Delivered sheets are knocked square by two small air cylinders, one on each side of the pile. Each cylinder hangs under a fixed square bar, and this part connects the two.

- Bar: 20 × 20 mm, chromed steel. The slider is set along it by hand for every sheet width and locked without tools, by a knob with an M6 × 16 stud.
- Cylinder: bore 20 mm, body 35.5 mm square. Its axis is parallel to the bar, 32 mm below the bar's centre. The rear face has M5 threads at the corners of a 22 mm square; two opposite ones are enough.
- Screws: M5 × 25, with 10 mm in the cylinder.
- Once per sheet the cylinder pulls its plate against the pile with 141 N, and pushes it back with up to 188 N.
- The plate hangs from the piston rod and meets the pile near its lower edge, 152 mm below the bar's centre.
- The part must not turn on the bar.
- Two per machine, 240 a year.

A square bar already stops the slider from turning, so the part needs only a matching square hole. I mill it from aluminium 6061-T6, which is light to push along, and broach the hole to 20.1 mm.

The block is 40 mm wide, 72 mm high and 20 mm long on the bar. The pile holds the plate back 152 mm below the bar's centre, so the slider takes up to 141 × 152 = 21 N m. The knob's stud presses on the bar halfway along the 20 mm, which leaves a lever of 10 mm: the stud and one end of the hole each bear about 2100 N. As a beam over the 20 mm hole, with 14 mm of its length left beside the thread, the top wall then sees about 45 MPa. 6061-T6 yields at about 275 MPa, so the block carries it.

The cylinder bolts flat to one face and lies under the bar with 4 mm between them. Two screws on a diagonal hold it. Their heads are sunk 5 mm, which leaves 15 mm of the M5 × 25 in the slider and 10 mm in the cylinder.

An M6 thread through the top wall, 10 mm long, takes the knob's stud, which presses on the bar. It also takes up the 0.1 mm of play.

The part in CadQuery (millimetres):

```python
"""Jogger slider."""

import cadquery as cq


def about(middle, width):
    return middle - width / 2, middle + width / 2


CLEAR = {3: 3.4, 4: 4.5, 5: 5.5, 6: 6.6, 8: 9, 10: 11, 12: 13.5}
CAP_HEAD = {3: 5.5, 4: 7, 5: 8.5, 6: 10, 8: 13, 10: 16, 12: 18}
CYLINDERS = {100: (113.5, 117, 89, 10, 25, 10, 12, 50), 40: (54.5, 55, 38, 6, 12, 7, 8, 10), 20: (35.5, 47, 22, 5, 10, 6, 6, 10)}
JOG_DROP = 32

bolts = about(0, CYLINDERS[20][2])

slider = (
    cq.Workplane("XZ")
    .moveTo(0, -JOG_DROP / 2)
    .rect(40, JOG_DROP + 40)
    .moveTo(0, 0)
    .rect(20.1, 20.1)
    .extrude(20)
)
slider = (
    slider.copyWorkplane(cq.Workplane("XY", origin=(0, -10, 0)))
    .circle(6 / 2)
    .cutBlind(20)
)
slider = (
    slider.copyWorkplane(cq.Workplane("XZ", origin=(0, -20, 0)))
    .pushPoints([(u, v - JOG_DROP) for u, v in zip(bolts, bolts)])
    .cboreHole(CLEAR[5], CAP_HEAD[5] + 1.5, 5)
)

result = slider
```
